Thick resin has to run out of a tank completely, without a puddle left to harden. Design the bottom.

It is butt-welded to a cylindrical wall, 270 mm outside and 2 mm thick. In the centre a pipe neck is welded on from below, 34 mm in diameter with a 19 mm bore. The neck's upper face is flat. There is room for 50 mm of height between the wall's lower edge and that face.

The tank works under 0.3 bar of air, and its safety valve opens at 0.5 bar. About 25 kg of resin stands on the bottom. Epoxy, polyurethane, hardener and ester solvent touch it, and it is wiped clean from above through the open tank. Yearly need: 240.

A flat bottom would leave a puddle. A flat 2 mm disc, even clamped at its rim, would also see about 166 MPa from 0.5 bar alone. A cone drains nearly all of it and is stiffer.

From a flat centre 50 mm across, which gives the 34 mm neck a square seat and room for its weld, the cone rises 18 mm to the rim, a slope of just over 9 degrees. The 19 mm hole matches the neck's bore, so there is no ledge. At the rim the metal turns upright to 270 mm outside. Total height is 30 mm, and about 5 mm of straight edge remains for the butt weld, away from the bend.

The part is round and needed 240 times a year, so it is spun from a disc over one simple former; press tools would cost more effort than they save. 304 spins and welds well. Inside bend radii of 6 mm, three times the 2 mm thickness, are easy to form and to wipe.

CAD program (FreeCAD, mm):

```python
"""Tank bottom."""

import math
import FreeCAD as App
import Part
from FreeCAD import Vector

UP = Vector(0, 0, 1)
TANK_D = 270
TANK_WALL = 2
TANK_CONE = 30
PIPE_BORE = 19


def sketch(points):
    """A face in the XZ plane through corners (u, v) or (u, v, radius)."""
    spots, ends, arcs, edges = [Vector(p[0], 0, p[1]) for p in points], [], [], []
    for k, (corner, p) in enumerate(zip(spots, points)):
        radius = p[2] if len(p) > 2 else 0
        before, after = (spots[k - 1] - corner).normalize(), (spots[(k + 1) % len(spots)] - corner).normalize()
        half_angle = before.getAngle(after) / 2
        setback = radius / math.tan(half_angle)
        ends.append((corner + before * setback, corner + after * setback))
        arcs.append(None)
        if radius:
            crown = corner + (before + after).normalize() * (radius / math.sin(half_angle) - radius)
            arcs[-1] = Part.Arc(ends[-1][0], crown, ends[-1][1]).toShape()
    for k, arc in enumerate(arcs):
        if (ends[k - 1][1] - ends[k][0]).Length > 1e-6:
            edges.append(Part.makeLine(ends[k - 1][1], ends[k][0]))
        if arc:
            edges.append(arc)
    return Part.Face(Part.Wire(edges))


def turned(points):
    """Revolves the section through (radius, height) about the z axis."""
    return sketch(points).revolve(Vector(0, 0, 0), UP, 360)


def folded(points, t, radius):
    """The section of a sheet with one face through points and its metal to their left."""
    spots, faces = [Vector(p[0], p[1], 0) for p in points], ([], [])
    ways = [(b - a).normalize() for a, b in zip(spots, spots[1:])]
    for spot, before, after in zip(spots, ways[:1] + ways, ways + ways[-1:]):
        inward, turn = UP.cross(before + after) * (1 / (1 + before.dot(after))), before.cross(after).z
        for face, offset in zip(faces, (0, t)):
            corner = spot + inward * offset
            face.append((corner.x, corner.y, 0 if abs(turn) < 1e-9 else radius + (t - offset if turn > 0 else offset)))
    return faces[0] + faces[1][::-1]


def tank_bottom_line():
    """The outer face of the spun cone, from the outlet to the shell."""
    return [(PIPE_BORE / 2, 0), (25, 0), (TANK_D / 2, TANK_CONE - 12), (TANK_D / 2, TANK_CONE)]


cone = turned(folded(tank_bottom_line(), TANK_WALL, 3 * TANK_WALL))

result = cone
Part.show(result)
```
